This is the backbone of a small belt-driven axis, 45 mm wide and 320 mm between its end plates. Longer versions up to 2 m will follow. Heights count from the underside, widths from the centre plane.
- Hold two hardened 6 mm rods along their whole length, at ±18, height 31. Rollers press on their outer sides; the rollers' rims reach in to ±20 between heights 27.5 and 34.5.
- A carriage passes over, its roof at 38.5 and its skirts outside ±22, down to 26.5.
- Upper belt run: clamps 23.5 wide travel between the rods, down to height 27.
- Lower belt run: 15 wide, between heights 9.4 and 13.2.
- End plates: M4 screws at (±16, 22.5) and (±18, 4.5).
- Take M5 hammer nuts anywhere along both sides and the underside: mouth 6.2, chamber 11 x 4.4.
- Loads: 250 N sideways on the carriage, 600 N belt pull between the ends.
- 500 a year, dry workshop.

Everything asked for runs lengthwise, so one extrusion in 6063-T6 does it, and a longer axis is only a longer cut. The section is 37.5 mm high, 1 mm under the carriage's roof. Above height 25.5 it narrows to 38 mm, which leaves the roller rims 1 mm.

The rod seats wrap past the rods' middle. Their mouths are 5.7 mm wide, so a 6 mm rod can't leave sideways; the lips are rolled down after the rods have slid in.

Between the rods lies an open channel, 25 mm wide with its floor at 26, giving the clamps 0.75 mm at each side and 1 mm below. The lower run returns through a closed hollow. Its floor rises to 8 mm over the bottom slot and stays 1.4 mm clear of the belt.

Three T-slots take the nuts. Four 3.3 mm ports come with the extrusion and only need tapping M4, 14 mm deep at each end.

CAD program (CadQuery, mm):

```python
"""Beam."""

import cadquery as cq

THREAD = {2.5: (0.45, 2.05, 2.7), 3: (0.5, 2.5, 3.4), 4: (0.7, 3.3, 4.5), 5: (0.8, 4.2, 5.5)}
SIZE = 45
AXIS_Z = SIZE / 2
BEAM_L, BEAM_H = 320, 37.5
SHOULDER_Z, NECK_W = 25.5, 38
CHANNEL_W, CHANNEL_Z = 25, 26  # floor
WALL = 2
SIDE_SLOT_Z, SLOT_W, SLOT_LIP = 13.5, 6.2, 1.8  # slot 6 of the 20 mm profile series: M5 hammer nuts drop in anywhere, 800 N each at 4 N m
SLOT_MOUTHS = [(SIZE / 2, SIDE_SLOT_Z, 90), (-SIZE / 2, SIDE_SLOT_Z, -90), (0, 0, 0)]
CHAMBER_W, SLOT_DEPTH = 11, 6.2
HOLLOW_W, HOLLOW_STEP = 24, (17, 20)  # the hollow narrows to this width between these heights
CORNER = 18  # corner screws, from the middle of the 45 mm square end plates both ways
PORT_Y, PORT_THREAD = 16, 14  # screw ports for the end plates
CORNER_HOLES = [(y, AXIS_Z + z) for y in (-CORNER, CORNER) for z in (-CORNER, CORNER)]
LOW_HOLES = [(y, z) for y, z in CORNER_HOLES if z < AXIS_Z]
PLATE_HOLES = [(-PORT_Y, AXIS_Z), (PORT_Y, AXIS_Z)]
ROD_D = 6
ROD_Y = 18
ROD_Z = 31
SEAT_PLAY, BEAD = 0.3, (0.3, 1.4)  # the rod's seat as extruded, and the bead on each lip that is rolled flat to close it
RIM_D = 28
GUIDE_R = RIM_D / 2 + 0.5
POCKET_Z = (AXIS_Z - GUIDE_R, AXIS_Z + GUIDE_R)


def both_sides(half):
    """A closed outline from its half at positive Y."""
    return half + [(-y, z) for y, z in half[::-1]]


def end_plane(way):
    """The plane of an end face, with Y and Z as its axes."""
    return cq.Workplane("YZ", origin=(way * BEAM_L / 2, 0, 0))


def beam_profile(rolled=True):
    """As it is with the rods in, or as it leaves the die: with open seats and a bead on each lip."""
    side, port, play = SIZE / 2, THREAD[4][1], 0 if rolled else SEAT_PLAY
    start = end_plane(-1)
    profile = (
        start.polyline(both_sides([(side, 0), (side, SHOULDER_Z), (NECK_W / 2, SHOULDER_Z), (NECK_W / 2, BEAM_H),
                                   (CHANNEL_W / 2, BEAM_H), (CHANNEL_W / 2, CHANNEL_Z)]))
        .close()
        .extrude(BEAM_L)
        .edges("|X")
        .fillet(1)
    )
    # three T-slots
    chamber = (
        end_plane(-1)
        .center(0, (SLOT_LIP + SLOT_DEPTH) / 2)
        .rect(CHAMBER_W, SLOT_DEPTH - SLOT_LIP)
        .extrude(BEAM_L)
        .edges("|X")
        .fillet(0.4)
    )
    slot = end_plane(-1).center(0, SLOT_DEPTH / 2).rect(SLOT_W, SLOT_DEPTH).extrude(BEAM_L).union(chamber)
    for y, z, angle in SLOT_MOUTHS:
        profile = profile.cut(slot.rotate((0, 0, 0), (1, 0, 0), angle).translate((0, y, z)))
    # the hollow that the belt returns through, its hump flush with the floor of the pockets that the pulleys turn in, beyond the end plates
    hump, wide = CHAMBER_W / 2 + WALL, side - SLOT_DEPTH - WALL
    hollow = (
        end_plane(-1)
        .polyline(both_sides([(hump, POCKET_Z[0]), (hump, WALL), (wide, WALL), (wide, HOLLOW_STEP[0]),
                              (HOLLOW_W / 2, HOLLOW_STEP[1]), (HOLLOW_W / 2, CHANNEL_Z - WALL)]))
        .close()
        .extrude(BEAM_L)
        .edges("|X")
        .fillet(1)
    )
    profile = profile.cut(hollow)
    if not rolled:
        beads = (
            end_plane(-1)
            .center(0, ROD_Z)
            .rarray(NECK_W, ROD_D + BEAD[1], 2, 2)
            .rect(2 * BEAD[0], BEAD[1] + BEAD[0])
            .extrude(BEAM_L)
            .edges("|X")
            .fillet(0.9 * BEAD[0])
        )
        profile = profile.union(beads)
    seat_y = ROD_Y + play / 2
    seats = end_plane(-1).pushPoints([(-seat_y, ROD_Z), (seat_y, ROD_Z)]).circle((ROD_D + play) / 2).extrude(BEAM_L)
    ports = end_plane(-1).pushPoints(LOW_HOLES + PLATE_HOLES).circle(port / 2).extrude(BEAM_L)
    return profile.cut(seats).cut(ports)


rolled = True

beam = beam_profile(rolled)
for way in (-1, 1):
    beam = beam.cut(end_plane(way).pushPoints(LOW_HOLES + PLATE_HOLES).circle(4 / 2).extrude(-way * PORT_THREAD))

result = beam
```
